This piece closes the front of a crane's wheel housing, between its two side cheeks. We need 80 a year.

Sizes are from the wheel's axis, on the housing's middle plane.

- The cheeks' inner faces are 266 mm apart, and their front edges lie 170 mm ahead. They begin 65 mm below the axis.
- The curved roof's lower front edge is 61 mm above the axis.
- The wheel's rim reaches 140 mm ahead. A 10 mm thick rail sweeper must hang between it and this piece, on two M8 screws 52 mm either side and 40 mm below the axis.
- A polyurethane stop, 80 mm across with an M12 stud 12 mm long, sits on the outside, 25 mm above the axis.
- The stop may be pushed with 2.7 kN, the most the travel drive can give. Other buffers take the crane's full speed.
- Indoors, with dust from the rail.

A flat plate does this: 266 mm wide, to fit between the cheeks, and 126 mm high, from their lower corners to the roof's edge. It is laser-cut from 12 mm S355 and welded in.

The thickness comes from the threads. The stop's 12 mm stud uses the whole plate and does not come out behind. The sweeper's M8 screws also find their thread in it, so there are no loose nuts inside a housing that is hard to reach into. All three holes are cut with the outline and then tapped.

With its front flush with the cheeks, the plate's back is 158 mm ahead of the axis. The sweeper behind it then ends 148 mm ahead, clear of the rim.

The stop's 2.7 kN at mid-span gives at most 180 Nm. Through the M12 hole the section has 2,740 mm³, so the stress is 66 MPa.

The part in build123d (millimetres):

```python
"""Housing nose.

X runs across the housing from its middle plane, and Y up from the height of the wheel's axis.
Z points forward from the plate's back, which is 158 ahead of the axis.
"""

import math
from functools import cache
from build123d import *

SIDES = (-1, 1)  # of the housing's middle plane
HOUSING_BACK, HOUSING_NOSE, HOUSING_W = -225, 170, 290
CHEEK_T = 12
ROOF_T = 6
CHEEK_IN = HOUSING_W / 2 - CHEEK_T
ROOF_R, ROOF_CENTRE = 370, (-100, -188)
ROOF_ANGLES = [math.degrees(math.acos((x - ROOF_CENTRE[0]) / ROOF_R)) for x in (HOUSING_NOSE, HOUSING_BACK)]
NOSE_LOW = -65
NOSE_STOP_Z = 25
SWEEPER_SCREWS = [(s * 52, -40) for s in SIDES]
CUT = Mode.SUBTRACT


def polar(r, angle, centre=(0, 0)):
    return centre[0] + r * math.cos(math.radians(angle)), centre[1] + r * math.sin(math.radians(angle))


def pierce(d, spots):
    """Round holes in a sketch."""
    with Locations(*spots):
        Circle(d / 2, mode=CUT)


def outline(*corners, r=0):
    """A polygon in a sketch, with its corners rounded."""
    if sum(a[0] * b[1] - a[1] * b[0] for a, b in zip(corners, corners[1:] + corners[:1])) < 0:
        corners = corners[::-1]
    with BuildSketch(mode=Mode.PRIVATE) as shape:
        Polygon(*corners, align=None)
        if r:
            fillet(shape.vertices(), r)
    add(shape.sketch)


def both_sides(*half):
    """The corners of an outline that is symmetric about its Y axis."""
    return [*half, *[(-x, y) for x, y in reversed(half)]]


@cache
def make_housing_nose():
    top = polar(ROOF_R - ROOF_T, ROOF_ANGLES[0], ROOF_CENTRE)[1]
    with BuildPart() as nose:
        with BuildSketch():
            outline(*both_sides((CHEEK_IN, NOSE_LOW), (CHEEK_IN, top)))
            pierce(12, [(0, NOSE_STOP_Z)])
            pierce(8, SWEEPER_SCREWS)
        extrude(amount=CHEEK_T)
    return nose.part


result = make_housing_nose()
```
